- A robot's last joint must present a standard tool face, ISO 9409-1-50-4-M6: four M6 on a 50 mm circle, a 31.5 mm pilot and a 6 mm pin.
- Datum: the reducer's output face, z = 0, with z toward the tool.
- Output: 42 mm across, six M3 threads on a 24 mm circle from 30°, and a 3.1 mm hole at radius 16.5 mm, 0°. A 3 mm pin, pressed 4 mm into the part, slides into that hole.
- A cable tube ends flush in the output. Its 12 mm head must be kept in, and a strain relief bush needs an 11 mm hole.
- The wrist housing, 72 mm across, ends at z = -7 and does not turn.
- The tool's cover surrounds the part with a bore of 74.6 mm.
- The tool's own pilot enters by 2.5 mm.
- Loads: 3 kg payload; 50 N sideways, 180 mm beyond the output; 19 N m of peak torque.
- Quantity: 150 a year.

Every main face is round about one axis, so I turn the part from 6061-T6 bar and drill its holes in a jig.

The outside is 72 mm, in line with the wrist. The rim reaches back to z = -6.3 round the output, leaving 0.7 mm to the fixed housing. The tool face is at z = 11. A 6 mm deep pilot leaves a 5 mm web on the output, and the M3 heads sit in that pilot: 3 mm of head and 2.5 mm of tool pilot leave 0.5 mm free.

The M6 threads lie outside the 42 mm recess, where the metal is 17.3 mm thick, so they can be 9.5 mm deep. The 11 mm centre hole overlaps the tube's 12 mm head and keeps it in.

The side load is 50 × 0.18 = 9 N m, about 250 N on the most loaded M3 screws, well within their preload. The 3 mm pin backs up friction at peak torque.

The part in build123d (millimetres):

```python
"""Tool flange."""

import math
from collections import namedtuple
from types import SimpleNamespace as Sizes
from build123d import *

SEAM = 2  # between the ends of two links
OUTPUT_RISE = 7  # output face beyond the end of its link
COLLAR = 1.3  # of an output flange, in the seam
LEAD_IN = 0.5
KEYED = 10  # degrees, for radial screws that other flanges have and this one doesn't
Plug = namedtuple("Plug", "name x y angle")  # on the joint's circuit board; it doesn't shape this flange
LIGHT = dict(rear="small", bearing=(15, 24, 5), shaft_seal=(21, 3), tube_seal=14, shaft_bore=10.6, nose=14, tube=(10, 0.8), bush=(11, 6), floor=7.5, brake_d=39, brake_pcd=33, post_pcd=47,
             post_screw=2.5, stud=4, board_d=54, ring_d=26, leads_r=19, leads_d=4.5, lead_d=1.3, leads_notch=(23, 5), bus_notch=(26.5, 7), bolts=8, spare=4, out_n=6, dowel=3, hub_d=21,
             plugs={"in": Plug("Wrist bus plug", 17, 9, 0), "on": Plug("Wrist bus plug", 17, -9, 0), "motor": Plug("Small motor plug", -11.5, -16, 90), "brake": Plug("Brake plug", -11.5, -6.5, 0)})
SIZE_14 = Sizes(name="14", gear_d=52, gear_flange=6, high=17, flange_d=66, case_flange=5, pcd=60, screw=3, long=16, short=10, case_d=54, out_d=42, out_pcd=24, out_screw=3,
                out_length=10, spigot_d=60, collar_d=67, radial=3, radial_at=[30 + 60 * k - KEYED * (k == 1) for k in range(6)], motor=(50, 8, 16, 35, 26), rim=1.2, stack_z=-9,
                bus="Small", bus_w=4.6, brake="Small", **LIGHT)
TOOL_D, TOOL_LENGTH = 72, 18
ISO_PCD, ISO_PILOT, ISO_PILOT_DEPTH, ISO_PIN = 50, 31.5, 6, 6  # ISO 9409-1-50-4-M6
PITCH = {2.5: 0.45, 3: 0.5, 4: 0.7, 5: 0.8, 6: 1, 8: 1.25, 10: 1.5, 12: 1.75}
CLEAR = {2.5: 2.9, 3: 3.4, 4: 4.5, 5: 5.5, 6: 6.6, 8: 9}
Bore = namedtuple("Bore", "at along d depth tap tap_depth sink reamed", defaults=(0, 0, 0, False))


def sin(angle):
    return math.sin(math.radians(angle))


def cos(angle):
    return math.cos(math.radians(angle))


def tan(angle):
    return math.tan(math.radians(angle))


def polar(radius, angle, z=0.0):
    return Vector(radius * cos(angle), radius * sin(angle), z)


def around(count, start=0.0):
    return [start + 360 * k / count for k in range(count)]


def tapped(at, along, size, length, through=False):
    """A tapped hole; a blind one is drilled three pitches deeper than its thread."""
    return Bore(Vector(at), Vector(along), round(size - PITCH[size] + 0.001, 2 if size < 3 else 1), length + 3 * PITCH[size], size, length + 2 * PITCH[size] * through)


def drill(bores):
    """Cuts the holes, with their drill points and countersinks, into the part being built."""
    tools = []
    for b in bores:
        r, mouth = b.d / 2, (b.tap or b.d) / 2
        rim = [(b.sink / 2, -0.5), (b.sink / 2, 0), (mouth, b.sink / 2 - mouth)] if b.sink else [(mouth, -0.5)]
        thread = [(mouth, b.tap_depth), (r, b.tap_depth)] if b.tap else []
        outline = Wire.make_polygon([(x, 0, z) for x, z in [(0, -0.5), *rim, *thread, (r, b.depth), (0, b.depth + r / tan(59))]])
        tools.append(Solid.revolve(Face(outline), 360, Axis.Z).moved(Plane(b.at, z_dir=b.along).location))
    add(tools, mode=Mode.SUBTRACT)


def turn(outline, mode=Mode.ADD, at=Location(), radius=0):
    """Revolves an outline of (diameter, z) about z, into the part being built; radius rounds its corners."""
    section = Face(Wire.make_polygon([(d / 2, 0, z) for d, z in outline]))
    if radius:
        section = section.fillet_2d(radius, [v for v in section.vertices() if v.X > 0])
    add(Solid.revolve(section, 360, Axis.Z).moved(at), mode=mode)


def output_angles(s):
    return around(s.out_n, 180 / s.out_n)


def dowel_r(s):
    return s.out_d / 2 - 4.5 if s.rear == "small" else s.out_pcd / 2


def cable_way(s):
    return s.tube[0] + 1


def output_bores(s, floor):
    """Bolt and dowel holes of whatever sits on a reducer's output at z = 0."""
    up = Vector(0, 0, 1)
    return [*(Bore(polar(s.out_pcd / 2, a), up, CLEAR[s.out_screw], floor + 0.3) for a in output_angles(s)), Bore(Vector(dowel_r(s), 0, 0), up, s.dowel, floor + 1, reamed=True)]


TOOL_FACE = TOOL_LENGTH - OUTPUT_RISE  # beyond the last joint's output


def tool_flange_outline():
    s, c, low, floor = SIZE_14, LEAD_IN, SEAM - COLLAR - OUTPUT_RISE, TOOL_FACE - ISO_PILOT_DEPTH
    return [(s.out_d + 2 * c, low), (TOOL_D, low), (TOOL_D, TOOL_FACE - c), (TOOL_D - 2 * c, TOOL_FACE), (ISO_PILOT + 2 * c, TOOL_FACE), (ISO_PILOT, TOOL_FACE - c), (ISO_PILOT, floor),
            (cable_way(s), floor), (cable_way(s), 0), (s.out_d, 0), (s.out_d, low + c)]


def tool_flange_bores():
    *bolts, dowel = output_bores(SIZE_14, TOOL_FACE - ISO_PILOT_DEPTH)
    down = Vector(0, 0, -1)
    return [*bolts, dowel._replace(depth=4.8), *(tapped(polar(ISO_PCD / 2, a, TOOL_FACE), down, 6, 9.5) for a in around(4, 45)), Bore(polar(ISO_PCD / 2, 180, TOOL_FACE), down, ISO_PIN, 7, reamed=True)]


with BuildPart() as flange:
    turn(tool_flange_outline())
    drill(tool_flange_bores())

result = flange.part
```
